- Piston of a double-acting air cylinder, 8 bar from either side.
- Datum: its front face, on the axis.
- Barrel: 50.025 mm. Length over both bumpers: 21 mm, set by the stroke.
- Rod: 10.97 mm journal; its shoulder, 14.8 mm in diameter, seats 3 mm behind the datum. A 20 mm washer and nut clamp from the rear with up to 7.5 kN.
- Bumpers, one per face: 32.8 mm in diameter, 5 mm thick, 2 mm proud, with a 34 mm rim 1 mm thick at the base. They must stay in without glue.
- Seals: two lip rings 50 × 42 × 3.25 mm; O-ring 11 × 1.5 mm on the rod.
- Guide strip: 5.5 × 1.55 mm. The rod's other bearing is ahead, and the two should be far apart.
- The rod brings 3.9 kN at each stop.
- Yearly need: 200.

With 2 mm of bumper standing out at each end, 17 mm is left for the piston. It is turned from 6061-T6, with hole, seal grooves and guide seat cut in one chucking so that they share one axis.

The two seal grooves come first and the guide groove last, 10.3 mm behind the front face, as far from the rod's other bearing as the length allows. The body is 49.6 mm in diameter, so the strip touches the barrel and the metal doesn't.

Each face has a recess 33 mm wide and 3 mm deep with a 34.2 mm undercut at its floor; the bumper's rim snaps in behind the lip. The rear is sunk a further 2 mm for the washer. That leaves a 9 mm web, which also holds the O-ring groove. The rod's shoulder bears on 66.5 mm² of it: even if clamp and stop loads add in full, 11,400 / 66.5 = 171 MPa, below the alloy's yield of about 275 MPa.

The model, in FreeCAD:

```python
"""Piston. The front face is z = 0."""

import FreeCAD as App
import Part
from FreeCAD import Vector

EDGE = 0.3
PISTON_D, PISTON_L = 49.6, 17
PISTON_HOLE_D = 11  # its O-ring clears the rod's thread
SEAL_ROOT_D = 42
SEAL_GROOVE_W = 3.5
SEAL_LAND = 1.1
GUIDE_ROOT_D = 46.86
GUIDE_GROOVE_W = 5.6
SEAL_PITCH = SEAL_GROOVE_W + SEAL_LAND
GUIDE_AT = SEAL_LAND + 2 * SEAL_PITCH  # behind both seals, as far from the rod bush as it can be
BUMPER_SEAT = 3
RECESS_D, BARB, UNDERCUT_W, BUMPER_PLAY = 33, 0.5, 1.1, 0.1  # the bumper's rim snaps behind the recess's lip
RIM_D = RECESS_D + 2 * BARB
UNDERCUT_D = RIM_D + 2 * BUMPER_PLAY
NUT_SEAT_D, NUT_SEAT = 21, 5
PISTON_GROOVE_D, PISTON_GROOVE_W = 13.4, 2
PISTON_WEB = PISTON_L - BUMPER_SEAT - NUT_SEAT
PISTON_GROOVE_AT = BUMPER_SEAT + (PISTON_WEB - PISTON_GROOVE_W) / 2


def half_section(*points):
    """The (radius, z) outline of a round piece."""
    corners = [Vector(x, 0, z) for x, z in points]
    return Part.Face(Part.makePolygon(corners + corners[:1]))


def piston_grooves():
    """Root diameter, start and width of each outside groove."""
    return [(SEAL_ROOT_D, SEAL_LAND, SEAL_GROOVE_W),
            (SEAL_ROOT_D, SEAL_LAND + SEAL_PITCH, SEAL_GROOVE_W),
            (GUIDE_ROOT_D, GUIDE_AT, GUIDE_GROOVE_W)]


r, hole, recess, seat = PISTON_D / 2, PISTON_HOLE_D / 2, RECESS_D / 2, NUT_SEAT_D / 2
piston = half_section(
    (hole + EDGE, BUMPER_SEAT), (recess, BUMPER_SEAT), (recess, BARB), (recess + BARB, 0), (r - EDGE, 0), (r, EDGE),
    (r, PISTON_L - EDGE), (r - EDGE, PISTON_L), (recess + BARB, PISTON_L), (recess, PISTON_L - BARB),
    (recess, PISTON_L - BUMPER_SEAT), (seat, PISTON_L - BUMPER_SEAT), (seat, PISTON_L - NUT_SEAT),
    (hole, PISTON_L - NUT_SEAT), (hole, BUMPER_SEAT + EDGE)).revolve(Vector(0, 0, 0), Vector(0, 0, 1), 360)
for root_d, start, width in piston_grooves():
    groove = half_section((root_d / 2, start), (r, start), (r, start + width), (root_d / 2, start + width))
    piston = piston.cut(groove.revolve(Vector(0, 0, 0), Vector(0, 0, 1), 360))
piston = piston.cut(Part.makeCylinder(PISTON_GROOVE_D / 2, PISTON_GROOVE_W, Vector(0, 0, PISTON_GROOVE_AT)))
for z in (BUMPER_SEAT - UNDERCUT_W, PISTON_L - BUMPER_SEAT):
    piston = piston.cut(Part.makeCylinder(UNDERCUT_D / 2, UNDERCUT_W, Vector(0, 0, z)))

result = piston.removeSplitter()
Part.show(result)
```
